We need 3,000 a year of the removable end of a small diving drone's hull, which also serves as the handle of its battery cartridge and is opened by wet fingers without tools. Measured from the hull's end face and long axis, the hull ends in an oval of 44.6 x 32.8 mm and deepens ahead of it, to 17.3 below the axis at 14 ahead and 18.1 at 28 ahead, and a 39.4 x 28.2 oval collar stands 4.2 out of it with a 1.5 mm O-ring in a groove 1.0 deep, centred 2.25 out; the cartridge, 27.2 wide and 17.95 high, ends 14.0 out and must be fixed to the cap. Under the hull a tooth 5.2 wide, its catching face 16.3 ahead of the end face, reaches 19.0 below the axis between two feet that stand 15.1 apart and touch the ground at 22.5, and sea water presses on everything with 0.31 MPa.

The depth pushes the cap onto the hull, so its catch only has to resist handling and the push of warmed air inside. I mould it in polycarbonate, which is tough enough for a catch in one piece with the cap.

- The seal bore runs 0.15 mm clear of the collar, which leaves the O-ring 0.35 of squeeze. It opens with a lead-in so the ring isn't cut.
- A loop 13.8 wide passes between the feet, and the edge of its 6 mm window catches 1.3 mm deep behind the tooth. Lifting it clear strains the loop by about 1.5 x 2.35 x 1.3 / 16.6² = 1.7%, acceptable for repeated use only if its root is rounded. A sharp corner between the loop's upper face and the rim would about double the strain there, to some 3.4%, and crack in time, so this corner has a 0.8 mm radius. I ask the hull's designer for a 0.7 mm chamfer on the hull's end edge over the loop's width to clear it; without that, the radius would hold the cap about 0.1 mm off the hull.
- A tab runs on from the loop for a fingertip and ends 0.5 above the ground, so the craft is picked up to open it. Two more fingers pull on a ridge under the cap.
- Inside, ribs and cheeks form a pocket about 7 mm deep, into which the cartridge is bonded. The end wall is 1.5 thick.

The model, in build123d:

```python
"""Tail cap, as it sits on the hull.

x and z count from the hull's long axis, with z up. The hull's end face is at y = 38, and the hull lies toward -y.
The carrier is the cartridge's case, and the skids are the hull's feet.
"""

import math
from build123d import *

MID = 22.5                                  # height of the hull's axis over the ground
DRAFT = 0.7                                 # degrees on moulded walls
SLOPE = math.tan(math.radians(DRAFT))
BOND = 0.05                                 # a side, in bonded seats
TAIL_Y, NOSE_Y = 38, -81
HULL = [(TAIL_Y, 22.3, 16.4), (24, 24.7, 17.3), (10, 27.2, 18.1), (-4, 29.2, 18.5), (-18, 30, 18.5),
        (-33, 29.2, 18.4), (-48, 27.3, 18), (-63, 25, 17.3), (NOSE_Y, 22, 16.3)]
SHOULDER, CROWN = 0.6, 1.1                  # how full the oval sections are
WALL = 1.5
BULKHEAD_Y = -15
LAND = (19.7, 14.1)
COLLAR_OUT = 4.2
CAP_PLAY, SEAL_LEAD_IN = 0.15, (1.1, 0.4)   # every bore opens at 20 degrees to more than its O-ring: length, rise
TAIL = [HULL[0], (46, 20.8, 15.5), (55, 18.8, 14.2)]
TAIL_EDGE = 2.5
RIM_LAND, RIM_RELIEF = 0.7, 0.15            # only the rim's outer land meets the hull, clear of its gate marks
TAIL_RIB_X, TAIL_RIB_T, TAIL_RIB_Y, TAIL_CHEEK_H = 7, 1.1, 45, 12   # ribs and cheeks into which the carrier is bonded
LATCH_W, LATCH_L, LATCH_WINDOW, LATCH_BAR, LATCH_Z = 13.8, 19, 6, 2.4, 17.9
LATCH_T = (2.9, 1.8, 1.3)                   # at its root, its bar and the tab's tip: a finger lifts it off the tooth with about 7 N
LATCH_ROUND = 0.8                           # between the loop's upper face and the rim, where lifting stretches it; a 0.7 chamfer on the hull's end edge clears it
LATCH_TAB = (6.5, 2.8)
PULL_RIDGE = (17, 20.8, 2.2, 3)             # two fingers hook it beside the skids: half width, depth, thickness, corner
CELL, CELL_PLAY, SWELL = (24, 55, 5), (0.4, 0.9), 1.6   # play beside and behind them, at the pocket's floor; they may swell by a tenth under the lid
CELL_PAD = (22, 1.5)
PROTECTION = (22, 15, 1)
PROTECTION_Y = 6
CARRIER_WALL = 1.05
CARRIER_FRONT_Y = BULKHEAD_Y + 1.4
LID_T = 0.3
LATCH_CATCH_Y = TAIL_Y - LATCH_L + LATCH_BAR
POCKET_DRAFT = (3 * CELL[2] + SWELL) * math.tan(math.radians(0.55))
CARRIER_W, CARRIER_H = CELL[0] + 2 * (CELL_PLAY[0] + POCKET_DRAFT + CARRIER_WALL), CARRIER_WALL + 3 * CELL[2] + SWELL + LID_T
CELLS_Y = PROTECTION_Y + PROTECTION[2] + CELL_PAD[1]
CARRIER_L = CELLS_Y + CELL[1] + CELL_PLAY[1] + POCKET_DRAFT + CARRIER_WALL


def level(z):
    return Plane.XY.offset(z)


def across(y):
    """The plane across the hull at y; it faces the nose."""
    return Plane.XZ.offset(-y)


def along(x):
    return Plane.YZ.offset(x)


def arch(a, b, lean=0.0):
    """Control points of half a full oval, 2a wide and b high, whose feet lean in."""
    foot = a - lean * abs(b)
    return [(a, 0), (foot, b), (SHOULDER * a, CROWN * b), (-SHOULDER * a, CROWN * b), (-foot, b), (-a, 0)]


def oval(a, b, below=None, lean=0.0):
    with BuildSketch() as section:
        with BuildLine():
            Bezier(arch(a, b, lean))
            Bezier(arch(a, -(below or b), lean)[::-1])
        make_face()
    return section.sketch.face()


def grown(size, more):
    return oval(size[0] + more, size[1] + more)


def polygon(*corners):
    with BuildSketch() as section:
        with BuildLine():
            Polyline(*corners, close=True)
        make_face()
    return section.sketch.face()


def tail_bore():
    """Sections of the tail cap's seal bore; its lead-in begins behind the rim's relief."""
    length, rise = SEAL_LEAD_IN
    steps = ((0, rise * (1 + RIM_RELIEF / length)), (length + RIM_RELIEF, 0), (COLLAR_OUT + 0.1, -0.03))
    return [across(TAIL_Y + depth) * grown(LAND, CAP_PLAY + more) for depth, more in steps]


def latch_line():
    """The latch's outer face from its root to the tip of its tab, as (y, z)."""
    (length, drop), under = LATCH_TAB, -LATCH_Z - LATCH_T[1]
    return (TAIL_Y, under + LATCH_L * 0.8 * SLOPE), (TAIL_Y - LATCH_L, under), (TAIL_Y - LATCH_L - length, -LATCH_Z - drop - LATCH_T[2])


def latch_window():
    half = LATCH_WINDOW / 2
    return polygon((-half, LATCH_CATCH_Y), (half, LATCH_CATCH_Y), (half + 30 * SLOPE, LATCH_CATCH_Y + 30), (-half - 30 * SLOPE, LATCH_CATCH_Y + 30))


end_y, end_a, end_b = TAIL[-1]
floor_y, cheek_x = end_y - WALL, (CARRIER_W + TAIL_RIB_T) / 2 + 2 * BOND
with BuildPart() as ribs:
    with BuildSketch(across(TAIL_RIB_Y)):
        for x, height in ((TAIL_RIB_X, 40), (cheek_x, TAIL_CHEEK_H)):
            with Locations((x, 0), (-x, 0)):
                Rectangle(TAIL_RIB_T, height)
    extrude(amount=TAIL_RIB_Y - end_y, taper=-0.55)
    with BuildSketch(across(CARRIER_FRONT_Y + CARRIER_L + BOND)):
        Rectangle(2 * TAIL_RIB_X + 4, CARRIER_H + 2 * BOND)
    extrude(amount=end_y - TAIL_RIB_Y, taper=-0.55, mode=Mode.SUBTRACT)
with BuildPart() as room:
    loft([*tail_bore(), across(floor_y) * oval(end_a - WALL, end_b - WALL)], ruled=True)
    add(ribs.part, mode=Mode.SUBTRACT)
with BuildPart() as latch:
    root, _, tip = outer = latch_line()
    inner = [(y, z + thick) for (y, z), thick in zip(outer, LATCH_T)]
    side = polygon(*outer, *reversed(inner), (TAIL_Y, -14.6), (TAIL_Y + 9, -14.4), (TAIL_Y + 3, root[1] + 0.1))
    extrude(along(0) * side, amount=LATCH_W / 2, both=True)
    fillet(latch.edges().filter_by(Axis.X).sort_by_distance((0, *inner[0]))[0], LATCH_ROUND)
    plan = [(LATCH_W / 2 - 0.12, TAIL_Y + 9), (LATCH_W / 2, TAIL_Y), (LATCH_W / 2 - 0.25, tip[0] + 1.5), (LATCH_W / 2 - 1.75, tip[0])]
    extrude(polygon(*plan, *[(-x, y) for x, y in reversed(plan)]), amount=MID, both=True, mode=Mode.INTERSECT)
    half, depth, thick, corner = PULL_RIDGE
    with BuildSketch(across(TAIL_Y)):
        with Locations((0, -depth)):
            RectangleRounded(2 * half, 12, corner, align=(Align.CENTER, Align.MIN))
    extrude(amount=-thick, taper=8)
    with BuildSketch(across(TAIL_Y)):                                              # the ridge is open behind the tab, for the steel that forms it
        with Locations((0, root[1])):
            Rectangle(LATCH_W + 0.4, 3, align=(Align.CENTER, Align.MAX))
    extrude(amount=-thick, taper=-DRAFT, mode=Mode.SUBTRACT)
    extrude(level(-MID - 1) * latch_window(), amount=MID - 13, dir=(0, 0, 1), mode=Mode.SUBTRACT)
with BuildPart() as cap:
    loft([across(y) * oval(a, b) for y, a, b in TAIL])
    fillet(cap.faces().sort_by(Axis.Y)[-1].edges(), TAIL_EDGE)
    add(latch.part)
    add(room.part, mode=Mode.SUBTRACT)
    extrude(across(TAIL_Y) * oval(TAIL[0][1] - RIM_LAND, TAIL[0][2] - RIM_LAND), amount=-RIM_RELIEF, mode=Mode.SUBTRACT)

result = cap.part
```
